The index finger of a single-motor hand needs a stiff core inside its two plastic half covers. The finger is rigid and turns about the knuckle. Coordinates are (y, z) from the knuckle axis: y to the back of the hand, z along the forearm.

The finger's outside is a round of 7.9 mm radius at the knuckle and about 14 mm wide at the cross rod. From z = 19 it is about 10 mm wide up to a bend at (−9.6, 34), 8.7 mm to a second bend at (−30, 52.4), and 8.3 mm on to its tip near (−47, 56). The covers need at least 1.2 mm beside the core. Each is held by an M1.6 screw into it, at (−31.8, 53.3) and (−9.5, 34).

The knuckle shaft's spline has 16 teeth of module 0.5, 8.8 mm over them, with the tooth toward +y removed; it extends 3.3 mm past the spacer beside the core. A cross rod enters at (−6, 10.4) with a 4.47 mm seat, 2.8 mm long; a screw clamps the core to its shoulder.

Load: 77 N at (−42, 55), pushing equally toward +y and +z. 1,000 a year.

A rigid, flat, bent lever is quickest cut from sheet. I use 3 mm 7075: it fits the 3.3 mm of spline and is thicker than the rod's 2.8 mm seat, so the screw really clamps it. The outline is laser-cut 1.4 mm inside the finger's, which leaves room for cover and adhesive.

The rod's hole would be the weak place, so the core swells toward the palm there. The 77 N bends that section with about 4.4 N m. With 1.7 mm left on the palm side of the 4.5 mm hole, the stress is about 100 MPa. Just above the swelling, where the core is 7.6 mm wide, it is about 135. It is highest just past the first bend, where the core is 6 mm wide: 2.7 N m give about 150, against a yield of 503.

Round the spline the hub keeps 2 mm. The bore is broached with the same 16 teeth, and the gap at +y is left solid, so the finger goes on in one position only. The rod's hole is reamed, because play there would show at the fingertip. The two M1.6 threads sit on the finger's middle line.

The part in CadQuery (millimetres):

```python
"""Index core, drawn flat: x and y here are the finger's y and z from the knuckle axis, and z = 0 is the middle of the thickness."""

from math import acos, asin, atan2, cos, degrees, hypot, pi, radians, sin, tan
import cadquery as cq


class Eye:
    def __init__(self, centre, r):  # a round end that an outline wraps
        self.centre = centre
        self.r = r


class Gear:
    def __init__(self, module, teeth, shift, addendum=1):
        self.module = module
        self.teeth = teeth
        self.shift = shift
        self.addendum = addendum


def polar(r, angle, about=(0, 0)):
    return about[0] + r * cos(radians(angle)), about[1] + r * sin(radians(angle))


def bearing(a, b):
    return degrees(atan2(b[1] - a[1], b[0] - a[0]))


def distance(a, b):
    return hypot(b[0] - a[0], b[1] - a[1])


FLOAT = 0.1  # room in the bore over the tips of the spline's teeth
ROD_R, ROD_ANGLE = 12, 120
ROD = polar(ROD_R, ROD_ANGLE)  # cross rod, from the knuckle
CORE_T = 3
CORE_INSET = 1.4
SHELL_SCREW = 1.6
FINGER = [Eye((0, 0), 7.9), (2, 14.5, 10), (-5, 36, 5), (-27.5, 55.7, 6), Eye((-45.4, 57.7), 2.7), (-42.8, 50.9, 3), (-33, 49, 1.5),
          (-14.3, 32.5, 1.5), (-10.2, 18.7, 3), (-11.7, 10.5, 8)]
SCREWS = [(-31.8, 53.3), (-9.5, 34)]
SPLINE, SPLINE_MAJOR, SPLINE_MINOR = Gear(0.5, 16, 0.2), 8.8, 7.2  # stub teeth on the knuckle shaft, which the core's bore takes
MASTER_W, MASTER_R = 1.5, 3.5  # one tooth is cut off the shaft, and its gap left out of the bore: the core goes on one way only
ROD_INDEX_D = 4.5


def base_plane():
    return cq.Workplane("XY", origin=(0, 0, -CORE_T / 2))


def outline(nodes):
    """A closed wire, anticlockwise through rounded corners (x, y, r) and eyes."""
    rounds = [n if isinstance(n, Eye) else Eye(n[:2], 0) for n in nodes]
    sides = []
    for a, b in zip(rounds, rounds[1:] + rounds[:1]):
        way = bearing(a.centre, b.centre) + degrees(asin((a.r - b.r) / distance(a.centre, b.centre)))
        sides.append([polar(a.r, way - 90, a.centre), polar(b.r, way - 90, b.centre), way])
    for node, before, after in zip(nodes, sides[-1:] + sides[:-1], sides):
        if not isinstance(node, Eye):
            back = node[2] * abs(tan(radians(after[2] - before[2]) / 2))
            before[1], after[0] = polar(-back, before[2], node), polar(back, after[2], node)
    wire = base_plane().moveTo(*sides[0][0])
    for side, after in zip(sides, sides[1:] + sides[:1]):
        wire = wire.lineTo(*side[1]).tangentArcPoint(after[0], relative=False)
    return wire.close()


def tip_radius(gear):
    return gear.module * (gear.teeth / 2 + gear.addendum + gear.shift)


def gear_wire(gear):
    """Involute teeth, 20 degrees, with a tooth on +x and radial flanks below the base circle."""
    m, count, shift = gear.module, gear.teeth, gear.shift
    alpha, step = radians(20), 360 / count
    base, root, tip = m * count / 2 * cos(alpha), m * (count / 2 - 1.25 + shift), tip_radius(gear)
    middle = base + 0.45 * (tip - base)

    def involute(r):
        return tan(acos(base / r)) - acos(base / r)

    def half(r):
        return degrees((pi / 2 + 2 * shift * tan(alpha)) / count + tan(alpha) - alpha - involute(max(r, base)))

    wire = base_plane().moveTo(*polar(root, -half(root)))
    for k in range(count):
        at = k * step
        wire = (
            wire.lineTo(*polar(base, at - half(base)))
            .threePointArc(polar(middle, at - half(middle)), polar(tip, at - half(tip)))
            .threePointArc(polar(tip, at), polar(tip, at + half(tip)))
            .threePointArc(polar(middle, at + half(middle)), polar(base, at + half(base)))
            .lineTo(*polar(root, at + half(root)))
            .threePointArc(polar(root, at + step / 2), polar(root, at + step - half(root)))
        )
    return wire.close()


def master_tooth():
    return (
        cq.Workplane("XY")
        .box(SPLINE_MAJOR - MASTER_R, MASTER_W, CORE_T, centered=(False, True, True))
        .translate((MASTER_R, 0, 0))
    )


def spline_bore():
    return (
        gear_wire(SPLINE).extrude(CORE_T)
        .intersect(base_plane().circle(SPLINE_MAJOR / 2 + FLOAT).extrude(CORE_T))
        .cut(master_tooth())
        .union(base_plane().circle(SPLINE_MINOR / 2).extrude(CORE_T))
    )


core = outline(FINGER).offset2D(-CORE_INSET).extrude(CORE_T).cut(spline_bore())
core = core.cut(base_plane().pushPoints(SCREWS).circle(SHELL_SCREW / 2).extrude(CORE_T))
core = core.cut(base_plane().center(*ROD).circle(ROD_INDEX_D / 2).extrude(CORE_T))

result = core
```
